The lid of a parts washer is a large, thin steel pan. A stay props it open from below, at one point in the middle. A stiffener between the two has to spread the stay's push over the lid.

- Datum: the lid's inner face, seen with the lid shut. The lid is 770 x 521 mm and 0.91 mm thick.
- Stay bracket: its base is 32 mm front to back and 27 mm wide. Its pin is 14 mm from that base and must lie 32 mm below the datum.
- Load at the pin: 140 N for as long as the lid is open, 315 N with a 15 N push on its front edge. It acts almost parallel to the lid, toward its front edge.
- When the lid shuts, the stiffener drops into the tank's mouth, which is 717 mm long. A basket in the tank ends 32 mm below the datum.
- Solvent vapour and splashes.
- 8,000 a year.

The push runs along the lid but 32 mm below it, so it tries to twist the bracket out: 315 N x 32 mm is about 10 N m. On a small patch of 0.91 mm sheet that would crease the lid.

I use a hat section of 1.52 mm DC01, blanked and folded, with its flanges spot-welded to the lid. The crown is 66 mm wide and the flanges are 15 mm each, so the weld rows lie about 81 mm apart. The twist becomes 315 x 32 / 81, or about 125 N of pull on one row and push on the other, shared by many welds.

The hat is 18 mm high, which puts the bracket's pin at 32 mm and leaves 14 mm above the basket. At 684 mm long it stiffens most of the lid's length and still enters the tank's mouth with 16 mm free at each end.

The bracket goes onto the crown first, while the hat is open behind and an electrode can reach in. Then the hat goes on the lid, and both are painted.

The part in build123d (millimetres):

```python
"""Stiffener, as it lies with the lid shut: z = 0 is the crown's underside, and the lid's inner face is at z = 18."""

from build123d import *

THICK = 1.52
HAT_L = 684
HAT_W = 66
HAT_H = 18
HAT_FLANGE = 15


def hat(width, height, flange, t):
    x, y = width / 2, height - t
    return [(-x - flange, y), (-x, y), (-x, 0), (x, 0), (x, y), (x + flange, y)], t, (t,) * 4


STIFFENER = hat(HAT_W, HAT_H, HAT_FLANGE, THICK)


def faces_of(points, t, radii):
    """Both faces of a sheet section, as corners (u, v, radius)."""
    ways = [(Vector(b) - Vector(a)).normalized() for a, b in zip(points, points[1:])]
    near, far = [], []
    for p, a, b, r in zip(points, ways[:1] + ways, ways + ways[-1:], (0, *radii, 0)):
        across = Vector(0, 0, 1).cross(a + b) * t / (1 + a.dot(b))
        turn = a.cross(b).Z
        near.append((*p, r + t * (turn > 0)))
        far.append((p[0] + across.X, p[1] + across.Y, r + t * (turn < 0)))
    return near, far


def outline(corners):
    with BuildSketch() as sketch:
        with BuildLine():
            FilletPolyline([c[:2] for c in corners], radius=[c[2] for c in corners], close=True)
        make_face()
    return sketch.sketch


def profile(section):
    near, far = faces_of(*section)
    return outline(near + far[::-1])


section = STIFFENER
length = HAT_L

with BuildPart() as part:
    with BuildSketch(Plane.YZ):
        add(profile(section))
    extrude(amount=length / 2, both=True)

result = part.part
```
